- The user turns this knob to press a clamp bar down on two syringes, and to free them again.
- Datum: the pump's deck.
- Screw: M5, upright, with a socket head 8.5 wide and 5 high. It turns with the knob.
- Bar: has a slot 5.8 wide and 10 long, through which the screw passes. Its top lies 27.1 mm up on two 8 mm barrels and 53.6 on two of 30. Over unequal barrels it tilts lengthwise by up to 24° and must still be pressed firmly.
- Room: at its lowest the bar lies in a groove 16.5 mm wide, between ridges 39 high. Fingers must still get a grip there.
- Load: at most 0.5 N m by hand, which gives 0.5 / (0.2 x 0.005) = 500 N on the bar.
- Wet hands, splashes, 70% ethanol.
- 600 a year.

The bar tilts while the screw stays upright, so the knob presses with a ball. A flat end would bear on one edge only and bend the screw.

- **Nose:** a 6 mm ball radius, cut off at 5.8 mm across, the width of the bar's slot. It rests on both edges of the slot, and the bar can rock under it.
- **Height 18 mm:** the grip starts 12 mm above the nose. On two 8 mm barrels that is 39.1 mm above the deck, just over the 39 mm ridges, so fingers reach all of it.
- **Diameters:** the neck is 12 mm and the grip 15.5, so both fit the 16.5 mm groove if the bar goes lower still.
- **Grip:** six flutes, 1 mm deep, for wet fingers.
- **Screw:** an M5 thread runs through, and the head sinks into a recess 8.8 wide and 5 deep. Thread locker joins the two.

The knob is turned from 6061-T6, the flutes are milled, and it is anodised against ethanol.

CAD program (CadQuery, mm):

```python
"""Clamp knob, upright; z = 0 is the end of its nose, not the deck."""

from math import sqrt
import cadquery as cq

KNOB_D = 15.5
CLAMP_KNOB_H = 18
GRIP_H = 6
BALL_R = 6
NOSE_D = 5.8
FLUTES, FLUTE_D, FLUTE_DEEP = 6, 4.8, 1
NOSE_H, FLUTE_AT = sqrt(BALL_R ** 2 - NOSE_D ** 2 / 4), (KNOB_D + FLUTE_D) / 2 - FLUTE_DEEP
CAP_HEAD = {2: (3.8, 1.5), 3: (5.5, 2.5), 4: (7, 3), 5: (8.5, 4)}  # ISO 4762: head and key
CLAMP_KNOB = [(NOSE_D / 2, 0), (BALL_R, NOSE_H), (BALL_R, CLAMP_KNOB_H - GRIP_H - 1.5), (KNOB_D / 2, CLAMP_KNOB_H - GRIP_H),
              (KNOB_D / 2, CLAMP_KNOB_H - 1), (KNOB_D / 2 - 1, CLAMP_KNOB_H)]
HEAD_SEAT = CAP_HEAD[5][0] + 0.3

knob = (
    cq.Workplane("XZ")
    .moveTo(*CLAMP_KNOB[0])
    .radiusArc(CLAMP_KNOB[1], -BALL_R)
    .polyline(CLAMP_KNOB[2:] + [(0, CLAMP_KNOB_H), (0, 0)], includeCurrent=True)
    .close()
    .revolve(360, (0, 0, 0), (0, 1, 0))
)
knob = (
    knob.faces(">Z").workplane(origin=(0, 0, CLAMP_KNOB_H))
    .cboreHole(5, HEAD_SEAT, 5)  # M5, locked onto the clamp screw
)
knob = (
    knob.faces(">Z").workplane(origin=(0, 0, CLAMP_KNOB_H))
    .polarArray(FLUTE_AT, 0, 360, FLUTES)
    .hole(FLUTE_D)
)

result = knob
```
